This part carries the left side of a crawler's camera head and turns it. Distances run outward from the head's middle plane.

- Head: 316, side face at 21 mm, bored 8 H7 through to the middle, where its room opens inside 13 mm; an 8 × 1 O-ring lies in a 10.5 mm recess in its face.
- Bush: bore 9.94 mm, from 26 to 33.8 mm; a 7.5 × 1.5 O-ring seals at 30.5.
- Angle sensor: 8 mm D-bore, flat 3.52 mm from the axis, from 34.2 to 38 mm.
- Slipping clutch: worm wheel, bore 5.03 mm, 5 wide, centred at 43 mm, between two 1.5 mm plates. Their holes are 5.15 mm with flats 3.95 apart. Outside them come a disc spring and washer (1.84 mm together) and two M5 nuts, 2.5 mm each.
- Clutch slips at 0.95 N m; spring force 790 N.
- Housing wall at 55.5 mm.
- 30 m of water; 60 a year.

Everything sits on one axis and goes on from the outer end, so the diameters step down outward: 14, 9.86, 7.96 and 5 mm. It is turned from 316, like the head, and the flats are milled.

The 8.04 h6 spigot presses into the head by 0.016 to 0.040 mm and carries the torque without a key; I estimate 3.6 N m at the loosest fit, to be tested. The collar squeezes the face O-ring, and the journal's groove, 7.4 mm at its root, holds the turning one.

One flat, 3.5 mm from the axis, turns the sensor. At 39 mm the step to 5 mm makes a shoulder for the first clutch plate. Two flats 3.8 mm apart key both plates, so that slip never reaches the nuts. There 0.95 N m gives about 70 MPa of shear. The end, at 54.5 mm, is threaded M5 and clears the wall by 1 mm.

The part in CadQuery (millimetres):

```python
"""Drive trunnion."""

import cadquery as cq

LEAD_IN = 0.3
BUSH_OVERSIZE = 0.06  # of a pressed plastic bush
CHEEK_IN = 27
CHEEK_OUT = 34
BUSH_FLANGE_T = 1
JOURNAL_D = 10
JOURNAL_END = CHEEK_OUT + 0.2
SPIGOT_L = 7.5
TRUNNION_COLLAR_D = 14
SPIGOT_SEAT_D = 8.04  # ground to h6 and pressed into the head's H7 bore with anti-seize paste: it carries the tilt torque, and keeps its O-ring squeezed
CHEEK_Y = (CHEEK_IN + CHEEK_OUT) / 2
JOURNAL_GLAND = 1.3  # 1.27 once the pressed bush has closed: the turning O-rings are squeezed 15 %
JOURNAL_GROOVE = (JOURNAL_D - 2 * JOURNAL_GLAND, (CHEEK_Y - 1, CHEEK_Y + 1))
WORM_Y = CHEEK_OUT + 9
WORM_WHEEL_W = 5
CLUTCH_D = 5
POT_SHAFT_D = 8
POT_FLAT = 3.5
CLUTCH_PLATE_T = 1.5
CLUTCH_FLATS = 3.8
HEAD_W = 42
HEAD_Y = HEAD_W / 2


def section(*points):
    """Half the section of a round piece, from (diameter, z) corners."""
    return cq.Workplane("XZ").polyline([(d / 2, z) for d, z in points]).close()


def land(d, z0, z1, start=0, end=0):
    """The corners of one diameter from z0 up to z1, with a chamfer at either end."""
    first = [(d - 2 * start, z0), (d, z0 + start)] if start else [(d, z0)]
    return first + ([(d, z1 - end), (d - 2 * end, z1)] if end else [(d, z1)])


def trunnion_corners():
    """Spigot, collar, and journal with its O-ring groove."""
    journal, collar = JOURNAL_D - BUSH_OVERSIZE - 0.08, CHEEK_IN - BUSH_FLANGE_T - 0.15  # pressing closes the bush by its oversize
    root, (g0, g1) = JOURNAL_GROOVE
    return [*land(SPIGOT_SEAT_D, HEAD_Y - SPIGOT_L, HEAD_Y, LEAD_IN), *land(TRUNNION_COLLAR_D, HEAD_Y, collar),
            *land(journal, collar, g0), *land(root, g0, g1), *land(journal, g1, JOURNAL_END, 0, LEAD_IN)]


CLUTCH_Y = [WORM_Y + s * (WORM_WHEEL_W / 2 + CLUTCH_PLATE_T) for s in (-1, 1)]
CLUTCH_END = CLUTCH_Y[1] + 7.5

body = section(
    *trunnion_corners(),
    *land(POT_SHAFT_D - 0.04, JOURNAL_END, CLUTCH_Y[0]),
    *land(CLUTCH_D, CLUTCH_Y[0], CLUTCH_END, 0, 0.5),
    (0, CLUTCH_END),
    (0, HEAD_Y - SPIGOT_L),
).revolve(360, (0, 0, 0), (0, 1, 0))

# the flat turns the potentiometer
pot_flat = (
    cq.Workplane("XY", origin=(POT_FLAT, 0, JOURNAL_END))
    .box(POT_SHAFT_D, POT_SHAFT_D, CLUTCH_Y[0] - JOURNAL_END, centered=(False, True, False))
)

# these two key the clutch plates
clutch_flats = (
    cq.Workplane("XY", origin=(0, 0, CLUTCH_Y[0]))
    .rarray(CLUTCH_FLATS + CLUTCH_D, 1, 2, 1)
    .rect(CLUTCH_D, CLUTCH_D)
    .extrude(CLUTCH_END - CLUTCH_Y[0])
)

result = body.cut(pot_flat).cut(clutch_flats)
```
